A robot's column turns on its base about an upright axis, on an oil-filled hollow reducer. This part keeps the oil out of the cable way up the middle. Heights count upward from its seat in the base.

- Seat: recess 140 mm across and 12 mm deep, with a 104 mm opening below and four M6 threads on a 125 mm circle.
- From 12 to 64 mm: the reducer's fixed carrier, bore 114 mm. No oil may pass down between it and this part.
- Above that: turning parts with bores of 113 mm or more, at up to 650 rpm. They must not touch.
- From 219 to 231 mm: a lip seal for a 110 mm shaft, turning round this part at 17.5 rpm. It is pushed on from above.
- Clear way for the cables: at least 95 mm.
- Oil without pressure.
- 1,000 a year.

Everything here is round about one axis, so I turn it from C45. As turned it has about 200 HB, which is too soft for the lip seal: its track should have at least 45 HRC, even though the lip slides at only 0.1 m/s. So the top 30 mm must be induction hardened to that, about 1 mm deep, before they are ground. The bore is 100 mm and the body 110.3 mm, which leaves a wall of about 5 mm and 1.35 mm of air to the turning shaft.

The foot is a 5 mm flange. With a 6 mm screw head on it that makes 11 mm, so the heads stay below the carrier in the 12 mm recess. Above the flange a land of 113.8 mm fits the carrier's bore, and a groove 4 mm wide with a 109.2 mm floor holds an O-ring there. Neither side moves, so a plain O-ring is enough.

The top 30 mm are ground down to 110 mm for the lip seal, so only the track needs the fine finish. The sleeve is 237 mm long, 6 mm past the seal, and its end tapers over 3 mm so that the lip slides on unharmed. Both ends of the bore are chamfered 2 mm for the cables.

The part in build123d (millimetres):

```python
"""A1 cable sleeve."""

import math
from collections import namedtuple
from build123d import *

STOCK = 3  # machining allowance on castings
GRIND = 0.15  # grinding allowance, a side
PLAY = 0.06  # a pilot is so much under its H7 seat
SQUEEZED = 2.4
PILOT = 5  # a carrier enters its link so far
PITCH = {3: 0.5, 4: 0.7, 5: 0.8, 6: 1, 8: 1.25, 10: 1.5, 12: 1.75, 16: 2, 20: 2.5, 24: 3}
CLEAR = {3: 3.4, 4: 4.5, 5: 5.5, 6: 6.6, 8: 9, 10: 11, 12: 13.5, 16: 17.5, 24: 26}
X, Y, Z = Vector(1, 0, 0), Vector(0, 1, 0), Vector(0, 0, 1)


class Reducer(namedtuple("Reducer", "flange_d body_d carrier_d spigot flange out case_bolts out_bolts bore sun_d crank_r ratio rated kg gauge_angle")):
    """Two-stage cycloidal reducer. z = 0 is the face of its flange that lies on the housing, and +z points to the output. Bolts: size, count, circle, length."""
    length = property(lambda r: r.spigot + r.out)
    spur = property(lambda r: (-r.spigot - 3 - round(0.13 * r.length), -r.spigot - 3))
    discs = property(lambda r: (round(0.28 * r.length) - r.spigot, r.out - round(0.42 * r.length)))
    race = property(lambda r: round(0.12 * r.length))
    seat_d = property(lambda r: r.body_d - 2 * max(7, round(0.035 * r.body_d)))
    drain = property(lambda r: max(r.discs[1] + r.race + 2, r.flange + 7))
    seal = property(lambda r: (r.drain + 2, r.drain + 2 + max(6, round(0.075 * r.length))))
    gauge = property(lambda r: r.seal[1] + 4)  # on the dry side of the output seal
    rim = property(lambda r: max(r.out - PILOT - 3, r.gauge + 6))
    room_d = property(lambda r: r.body_d - 12)
    room = property(lambda r: 4 - r.spur[0])


REDUCERS = {
    "A1": Reducer(500, 416, 330, 56, 30, 68, (12, 30, 468, 50), (16, 18, 290, 55), 114, 158, 125, 37.34, 4900, 135, 84),
    "A2": Reducer(390, 340, 270, 48, 40, 90, (12, 24, 365, 60), (16, 18, 226, 60), 44, 36, 84, 241, 7000, 92, 150),
    "A3": Reducer(330, 284, 220, 49, 36, 82, (12, 24, 307, 65), (16, 15, 178, 60), 44, 36, 70, 221, 5390, 62, 270),
    "A5": Reducer(204, 168, 134, 33, 24, 63, (8, 16, 186, 45), (12, 12, 108, 45), 28, 24, 41, 155, 1225, 15, 90),
    "A6": Reducer(250, 210, 168, 26, 14, 42, (8, 16, 232, 35), (10, 12, 136, 25), 73, 92, 63, 36.75, 980, 17, 90)}


class Stage(namedtuple("Stage", "module pinion wheel width web angle bolts bearing bearing_grams seal passage sunk")):
    """Spur pair ahead of a hollow reducer. angle: where the motor stands; bearing, seal: bore, outside, width; sunk: how deep the cable sleeve stands in its link."""
    centres = property(lambda s: s.module * (s.pinion + s.wheel) / 2)
    hub_d = property(lambda s: s.bearing[0] + 10)


STAGES = {"A1": Stage(2.5, 21, 116, 28, 15, 21, (8, 8, 180, 25), (130, 165, 18), 930, (110, 130, 12), 100, 12),
          "A6": Stage(2, 29, 83, 18, 10, -70, (6, 6, 108, 20), (80, 100, 10), 150, (70, 85, 8), 60, 8)}
SHAFT_FLANGE = 10
SLEEVE_FLANGE_D, SLEEVE_FLANGE, SLEEVE_BOLTS, SLEEVE_FOOT_D, SEAL_TRACK = 140, 5, (6, 4, 125, 16), 78, 30
SLEEVE_PROUD = {"A1": 6, "A6": 16}


def polar(radius, angle):
    return radius * math.cos(math.radians(angle)), radius * math.sin(math.radians(angle))


def frame(origin, z=Z, x=None):
    z = Vector(z).normalized()
    return Plane(origin, x_dir=x or (X - z * z.X if abs(z.X) < 0.99 else Y), z_dir=z)


def within(outer, inner):
    """A plane that is given in another plane's coordinates."""
    return Plane(outer.location * inner.location)


def stack(axis):
    """Heights above a hollow reducer's seat: of the centre gear, its upper bearing, the sleeve's seal and the housing's top."""
    stage = STAGES[axis]
    gear = 2 + SHAFT_FLANGE - REDUCERS[axis].spur[0]
    bearing = gear + stage.width + 3
    seal = bearing + stage.bearing[2] + 3
    return gear, bearing, seal, seal + stage.seal[2]


def corners(points):
    """For each corner (x, y) or (x, y, radius) of an outline: the points where its arc starts, peaks and ends."""
    flat = [Vector(*p[:2]) for p in points]
    for k, point in enumerate(points):
        here = flat[k]
        if len(point) == 2:
            yield here, None, here
            continue
        a, b = (flat[k - 1] - here).normalized(), (flat[(k + 1) % len(flat)] - here).normalized()
        half = math.acos(a.dot(b)) / 2
        reach = point[2] / math.tan(half)
        yield here + a * reach, here + (a + b).normalized() * point[2] * (1 / math.sin(half) - 1), here + b * reach


def outline(points):
    arcs = list(corners(points))
    edges = [Edge.make_line(p[2], q[0]) for p, q in zip(arcs, arcs[1:] + arcs[:1]) if (p[2] - q[0]).length > 1e-6]
    face = Face(Wire(edges + [Edge.make_three_point_arc(*arc) for arc in arcs if arc[1] is not None]))
    return face if face.normal_at().Z > 0 else -face


def circle(count, diameter, start=0.5):
    return [polar(diameter / 2, 360 * (k + start) / count) for k in range(count)]


def spin(profile, at=Plane.XY, mode=Mode.ADD):
    """Revolves a closed profile (radius, z, corner radius) about a plane's z."""
    revolve(within(at, Plane.XZ) * outline(profile), Axis(at.origin, at.z_dir), mode=mode)


def solid_of(flank):
    """Closes a flank on the axis."""
    return [(0, flank[0][1]), *flank, (0, flank[-1][1])]


def ring(inside, outside, z0, z1, at=Plane.XY, mode=Mode.ADD):
    spin([(inside / 2, z0), (outside / 2, z0), (outside / 2, z1), (inside / 2, z1)], at, mode)


Seat = namedtuple("Seat", "name at d height lead open", defaults=(STOCK + 1, 0, 0))


class Holes(namedtuple("Holes", "name at spots d depth kind through spot above fine", defaults=("drill", False, 0, 0, 0))):
    """A pattern of like holes in a plane that looks out of the metal. kind: drill, tap or ream; spot: diameter of a spot face, cut from so far above; fine: a fine pitch."""
    pitch = property(lambda h: h.fine or PITCH[h.d])
    drill_d = property(lambda h: round(h.d - h.pitch + 0.001, 1) if h.kind == "tap" else h.d - 0.2 * (h.kind == "ream"))
    drill_depth = property(lambda h: h.depth + (0 if h.through or h.kind == "drill" else 3 * h.pitch if h.kind == "tap" else 1))

    def planes(self, lift=0):
        return [within(self.at, frame((x, y, lift))) for x, y in self.spots]

    def threads(self):
        return [thread(at, self.d, self.depth, self.pitch) for at in self.planes() if self.kind == "tap"]


POINT = math.tan(math.radians(20))  # of a 140 degree drill


def thread(at, diameter, length, pitch=None, male=False):
    return {"male": male, "d": diameter, "pitch": pitch or PITCH[diameter], "from": at.origin, "to": at.origin - at.z_dir * length}


def machine(*cuts):
    """Cuts seats and holes out of the piece in hand."""
    seats, holes = [], []
    for cut in cuts:
        r = cut.d / 2
        if isinstance(cut, Seat):
            mouth = [(r, cut.height - cut.lead), (r + cut.lead + 0.5, cut.height + 0.5)] if cut.lead else [(r, cut.height)]
            seats.append(cut.at * Solid.revolve(Plane.XZ * outline(solid_of([(r, 0), *mouth])), 360, Axis.Z))
            continue
        flank = [(cut.spot / 2, cut.above), (cut.spot / 2, 0), (r, 0)] if cut.spot else [(r, cut.above)]
        flank.append((r, -cut.depth))
        if cut.drill_depth > cut.depth:
            flank += [(cut.drill_d / 2, -cut.depth), (cut.drill_d / 2, -cut.drill_depth)]
        tip = -cut.drill_depth - (0 if cut.through else POINT * cut.drill_d / 2)
        tool = Solid.revolve(Plane.XZ * outline([(0, cut.above), *flank, (0, tip)]), 360, Axis.Z)
        holes += [at * tool for at in cut.planes()]
    for tools in filter(None, (seats, holes)):
        add(tools, mode=Mode.SUBTRACT)


def sleeve_length(axis):
    return stack(axis)[3] + REDUCERS[axis].out + STAGES[axis].sunk + SLEEVE_PROUD[axis]


def sleeve_flanks(axis):
    """Outside and bore. The A1 sleeve is screwed to the base by a flange; the foot of the A6 sleeve is pressed into the tool flange, under the carrier."""
    outside, bore, length = STAGES[axis].seal[0] / 2, STAGES[axis].passage / 2, sleeve_length(axis)
    foot, height = ((SLEEVE_FLANGE_D - PLAY) / 2, SLEEVE_FLANGE) if axis == "A1" else (SLEEVE_FOOT_D / 2 + 0.04, STAGES[axis].sunk - 0.1)
    land, land_end, track = REDUCERS[axis].bore / 2 - 0.1, STAGES[axis].sunk + 20, length - SEAL_TRACK
    return ([(foot - 0.5, 0), (foot, 0.5), (foot, height), (land, height), (land, land_end), (outside + GRIND, land_end + 4), (outside + GRIND, track), (outside, track), (outside, length - 3), (outside - 1, length)],
            [(bore + 2, 0), (bore, 2), (bore, length - 2), (bore + 2, length)])


def sleeve_groove(axis):
    """For the O-ring that keeps the oil from running out between sleeve and carrier."""
    return STAGES[axis].sunk + 8, 4, REDUCERS[axis].bore - 2 * SQUEEZED


SLEEVE_HOLES = Holes("Screws", frame((0, 0, SLEEVE_FLANGE)), circle(*SLEEVE_BOLTS[1:3]), CLEAR[6], SLEEVE_FLANGE, through=True)


def groove(sizes, beyond):
    start, width, floor = sizes
    ring(*sorted((floor, beyond)), start, start + width, mode=Mode.SUBTRACT)


axis = "A1"

outside, bore = sleeve_flanks(axis)
with BuildPart() as sleeve:
    spin(outside + bore[::-1])
    groove(sleeve_groove(axis), REDUCERS[axis].bore)
    if axis == "A1":
        machine(SLEEVE_HOLES)

result = sleeve.part
```
